This part forms the back and both sides of an outdoor switchgear cabinet, 300 a year, round floor and roof plates 909 wide and 503 deep, 1,524 apart over their outer faces. Measured from the back's outer face (x), the middle (y, right positive) and the underside (z), it takes six panel studs with 11.9 spigots at y ±370, z 107, 762 and 1,417; on the left, four conduits (holes 91) at x 145, z 853 and every 127 above, and a fitting (hole 27) at x 86, z 282; on the right, four M8 bolts 300 x 400 about x 287, z 1,217, and a fitting (hole 27) at x 357, z 1,012. A door gasket 25 wide closes on it at x 523.5, y ±408, and in front it holds a 6 mm earth stud at y -424, z 628, and three hinge tongues, 2.8 x 34, at y -443, z 744.5 and 655 either side.

Rain and a row of accurate holes are the two demands. I make back and sides from one sheet of 2.5 mm steel, so there is no upright seam to leak, and the laser cuts every hole in the flat.

Six folds do the rest: two at the back corners, two for front flanges 50 wide, and two for lips that stand 15.5 out of the flanges. The lips' edges reach x 523.5, where they press into the middle of the gasket. Flange and lip also stiffen the long front edges.

Each lip stops 47.5 short of top and bottom, where roof and floor bring their own share of the frame. The hinge slots are 3 x 34.2, so the tongues set all three hinges in line before welding. The stud holes are 12 for the same reason. The body is powder-coated after welding, with threads and earth points masked.

The part in CadQuery (millimetres):

```python
"""Wrapper."""

import cadquery as cq

CLEAR = {3: 3.4, 4: 4.5, 5: 5.5, 6: 6.6, 8: 9, 10: 11, 12: 13.5}
SHEET_T = 2.5
SEAM = 0.2  # what the hinge slots are longer than their tongues
CABINET_W, CABINET_D, CABINET_H = 914, 508, 1524
FLANGE, LIP = 50, 15.5
BOX_H = 508
LEG_H = 152
MID_Z = LEG_H + CABINET_H / 2
WALL_Y = CABINET_W / 2
CONDUIT_D, CONDUIT_X, CONDUIT_Z, CONDUIT_PITCH, CONDUITS = 91, 145, 1005, 127, 4
FITTING_HOLE = 27
CONNECTOR_X = 86
CONNECTOR_Z = 434
STUD_D = 6
BODY_EARTH_AT = (-424, 780)
DOOR_W = 868
HINGE_REACH = 9
HINGE_PITCH = 655
HINGE_EDGE = 34
HINGE_SLOT = 3
HINGE_Y = -DOOR_W / 2 - HINGE_REACH
PANEL_STUDS = (740, 655)
COLLAR_HOLE = 12
BOX_X = 287
BOX_Z = 1115
BOX_BOLTS = (300, 400)
NIPPLE_AT = (-70, -205)


def mirrored(*points):
    """The points and, backwards, their images across the x axis."""
    return [*points, *[(x, -y) for x, y in reversed(points)]]


def upright_at(points):
    """A filter for the vertical edges that stand on the points."""
    return lambda e: any(abs(e.Center().x - x) < 0.01 and abs(e.Center().y - y) < 0.01 for x, y in points)


def wrapper():
    """Back and sides of an enclosure, with the front flanges and the lips that the gasket closes on."""
    t = SHEET_T
    lip_y = WALL_Y - FLANGE  # the lip's face towards the opening
    outer = [(CABINET_D + LIP, lip_y + t), (CABINET_D, lip_y + t), (CABINET_D, WALL_Y), (0, WALL_Y)]
    inner = [(CABINET_D + LIP, lip_y), (CABINET_D - t, lip_y), (CABINET_D - t, WALL_Y - t), (t, WALL_Y - t)]
    body = (
        cq.Workplane("XY")
        .polyline(mirrored(*outer) + mirrored(*inner)[::-1])
        .close()
        .extrude(CABINET_H)
    )
    body = body.edges("|Z").filter(upright_at(mirrored(outer[1], inner[2], inner[3]))).fillet(t)
    body = body.edges("|Z").filter(upright_at(mirrored(inner[1], outer[2], outer[3]))).fillet(2 * t)
    notches = (
        cq.Workplane("XY")
        .pushPoints([(CABINET_D, 0)])
        .box(4 * LIP, 2 * lip_y + 4 * t, 2 * (FLANGE - t))
    )
    # the lips end at the opening's corners
    return body.cut(notches).cut(notches.translate((0, 0, CABINET_H)))


PANEL_STUD_AT = [(s * PANEL_STUDS[0] / 2, MID_Z + k * PANEL_STUDS[1]) for s in (-1, 1) for k in (-1, 0, 1)]

conduit_holes = (
    cq.Workplane("XZ", origin=(0, -WALL_Y, 0))
    .pushPoints([(CONDUIT_X, CONDUIT_Z + k * CONDUIT_PITCH - LEG_H) for k in range(CONDUITS)])
    .circle(CONDUIT_D / 2)  # 3 in conduit
    .pushPoints([(CONNECTOR_X, CONNECTOR_Z - LEG_H)])
    .circle(FITTING_HOLE / 2)
    .extrude(-SHEET_T)
)

# bolts and nipple of the side box
box_holes = (
    cq.Workplane("XZ", origin=(BOX_X, WALL_Y, BOX_Z + BOX_H / 2 - LEG_H))
    .rarray(*BOX_BOLTS, 2, 2)
    .circle(CLEAR[8] / 2)
    .pushPoints([(-NIPPLE_AT[0], NIPPLE_AT[1])])
    .circle(FITTING_HOLE / 2)
    .extrude(SHEET_T)
)

panel_holes = (
    cq.Workplane("YZ")
    .pushPoints([(y, z - LEG_H) for y, z in PANEL_STUD_AT])
    .circle(COLLAR_HOLE / 2)
    .extrude(SHEET_T)
)

# slots that set the hinges in line
hinge_slots = (
    cq.Workplane("YZ", origin=(CABINET_D, HINGE_Y, (CABINET_H - HINGE_EDGE - 1) / 2))
    .rarray(1, HINGE_PITCH, 1, 3)
    .rect(HINGE_SLOT, HINGE_EDGE + SEAM)
    .extrude(-SHEET_T)
)

earth_hole = (
    cq.Workplane("YZ", origin=(CABINET_D, BODY_EARTH_AT[0], BODY_EARTH_AT[1] - LEG_H))
    .circle(STUD_D / 2)
    .extrude(-SHEET_T)
)

result = (
    wrapper()
    .cut(conduit_holes)
    .cut(box_holes)
    .cut(panel_holes)
    .cut(hinge_slots)
    .cut(earth_hole)
)
```
